A locknut has to clamp the inner rings of a bearing pair on a ball screw's 20 mm journal, but it is 35 mm across and would rub on the outer ring. This part goes between them and turns with the screw at up to 3,000 rpm.

Measured outward from the bearing's face, the M20 x 1 thread runs from 5 to 19.5 mm, and a fixed cap with a 37 mm bore ends at 6.7 mm. The nut is 11 mm thick and should lie outside the cap. The inner ring is 28.6 mm across. Thrust reaches 2,150 N. Yearly need: 40.

The length has a narrow window. It must exceed 6.7 mm for the nut to clear the cap, and stay below 8.5 mm to keep all 11 mm of nut on the thread. At 8 mm the nut runs 1.3 mm clear and ends 0.5 mm before the thread does.

An outside diameter of 27 mm stays within the 28.6 mm inner ring, so the collar can't touch the outer one, and it leaves 5 mm all round in the cap. The bore of 20.1 mm slides over the journal. The ring's 255 mm² carry 2,150 N at about 8 MPa, to which the nut's preload adds.

I turn it from 303 stainless bar, which cuts freely and needs no plating that would alter its length. After parting off it is faced to length, because faces out of parallel would tilt the bearing.

The part in CadQuery (millimetres):

```python
"""Thrust collar."""

import cadquery as cq

JOURNAL = 20
COLLAR_L = 8

outer = JOURNAL + 7
inner = JOURNAL + 0.1
length = COLLAR_L

result = cq.Workplane("XY").circle(outer / 2).circle(inner / 2).extrude(length)
```
